A handle outside the vacuum moves a rod inside it by magnets. Design the stationary wall between them.

- The inner magnet is Ø23 and the outer one has a bore of 30. Their sliding bushes will be fitted to your sizes.
- One end is joined to a 304L flange, in a socket 4 deep that is bored to suit. Count lengths from the flange's outer face.
- The handle and an adjustable stop run along the outside as far as 688.3.
- A cap 6 long, made to suit, closes the far end; a cover panel stands at 704.2.
- With the handle fully back, moving parts put 20 N on the wall 642 from the flange. Somebody may lean there with 100 N.
- Vacuum inside; it must not disturb the magnets.
- 20 a year.

The wall has to fit a radial gap of 3.5 between the magnets, stay straight as a cantilever and be non-magnetic. A drawn 304L tube does all three if it is annealed afterwards, since drawing leaves it slightly magnetic, and both ends can be welded.

I choose 28.6 outside with a 1.5 wall. That leaves 1.3 round the inner magnet and 0.7 inside the outer one, so only the bushes touch.

The section modulus is 822 mm³. Weight and a leaning hand together give 120 × 642 / 822 = 94 MPa, below the steel's yield strength of about 170. The weight alone bends the tube by less than 1 mm.

It is sawn to 695.3: 4 in the socket and 691.3 beyond the flange. That ends 3 past the stop's travel, so the cap's weld stays clear of sliding parts in use, and the capped end is still 6.9 short of the panel. The handle and the stop go on over that end, so the weld is first ground flush with the tube.

No holes or steps are cut, since bushes slide on both surfaces.

The model, in build123d:

```python
"""Arm tube. z = 0 is its end in the socket, 4 inside the flange's outer face, and z runs toward the cap."""

from collections import namedtuple
from build123d import *

Flange = namedtuple("Flange", "d t bolts bolt hole circle recess knife tube wall gasket_bore")
CF40 = Flange(70, 12.7, 6, 6, 6.7, 58.7, 48.3, 41.9, 38.1, 1.5, 37)
LOCK_END_X = 902
ARM_TUBE_D, ARM_TUBE_WALL, ARM_END_X = 28.6, 1.5, 1612
ARM_CAP_L = 6
CENTRE = ((0, 0),)
CUT = Mode.SUBTRACT


def sketch_plane(axis, level):
    """The sketch's coordinates are (y, z) along "x", (x, z) along "y" and (x, y) along "z"; axis may be a plane."""
    if isinstance(axis, Plane):
        return axis.offset(level), axis.z_dir
    return {"x": (Plane.YZ.offset(level), (1, 0, 0)), "y": (Plane.XZ.offset(-level), (0, 1, 0)), "z": (Plane.XY.offset(level), (0, 0, 1))}[axis]


def boss(d, start, end, at=CENTRE, axis="z", mode=Mode.ADD, bore=0):
    plane, way = sketch_plane(axis, start)
    with BuildSketch(plane) as sketch:
        with Locations(*at):
            Circle(d / 2)
            if bore:
                Circle(bore / 2, mode=CUT)
    extrude(sketch.sketch, amount=end - start, dir=way, mode=mode)


d = ARM_TUBE_D
bore = ARM_TUBE_D - 2 * ARM_TUBE_WALL
height = ARM_END_X - ARM_CAP_L - LOCK_END_X - CF40.t + 4

with BuildPart() as piece:
    boss(d, 0, height, bore=bore)

result = piece.part
```
